Inside the ram of a crimping applicator, a height-setting cam sits well above the conductor crimper. This part carries the force between them, past another dial that lies in the way.

Heights are from the crimper's flat top, sideways positions from the centre line.
- The cam's flat is 24.95 mm up at the normal setting. Other settings move the part up by 0.15 mm or down by 0.3 mm.
- The crimper is 15.95 mm wide and 3.5 mm thick.
- Both slide in a ground groove 16 mm wide. Between its bed and the other dial's cam there are 3.62 mm.
- That dial's 7 mm journal crosses at height 10.5. Its 1.5 mm index pin crosses at height 5.3, 2.1 mm to the right.
- Compressive load: 8 kN at each crimp, 15 kN in a jam, entering over as little as 3.6 mm of width.
- 600 needed a year.

It is a flat strut, 15.95 mm wide like the crimper, 3.5 mm thick and 24.95 mm long. The 0.05 mm of side play lets it follow the cam without tilting.

One upright slot clears both obstacles. It is 7.4 mm wide and 11.7 mm long, set low, so that journal and pin stay free over the whole adjustment. A separate hole for the pin would leave only a sliver between the two.

The slot's position leaves a bridge about 10 mm deep under the cam. The bridge is needed because the force enters over a few millimetres in the middle and must spread to the two side webs. These carry 15,000/(8.55 × 3.5) = 500 MPa in a jam.

S7 hardened to 56 HRC bears that and tolerates the shock of every stroke. The plate is hardened and ground first, then wire-cut, so heat treatment cannot spoil the length, which feeds straight into crimp height. The corners are rounded to 0.5 mm.

CAD program (CadQuery, mm):

```python
"""Crimper support. Here z counts from the press bed; the crimper's flat top lies at JOINT_Z."""

import cadquery as cq

BLADE_W = 16
THICK = 3.5
BLADE_FIT = 0.05  # side play of the crimpers and their support in the ram's groove
JOINT_Z = 87
COND_DIAL = dict(z=118.5, low=6.4, step=0.05)
INS_DIAL = dict(z=97.5, journal=7)
SETTING = 3


def flat_radius(dial, k=SETTING):
    return dial["low"] + k * dial["step"]


top = COND_DIAL["z"] - flat_radius(COND_DIAL)
slot_w = INS_DIAL["journal"] + 0.4

# clears the lower journal and, below it, the index pin; the bridge above is 10 deep
slot = (
    cq.Workplane("XZ")
    .center(0, INS_DIAL["z"] - 1.6)
    .slot2D(4.3 + slot_w, slot_w, 90)
    .extrude(-THICK)
)

result = (
    cq.Workplane("XZ")
    .center(0, (JOINT_Z + top) / 2)
    .rect(BLADE_W - BLADE_FIT, top - JOINT_Z)
    .extrude(-THICK)
    .edges("|Y")
    .fillet(0.5)
    .cut(slot)
)
```
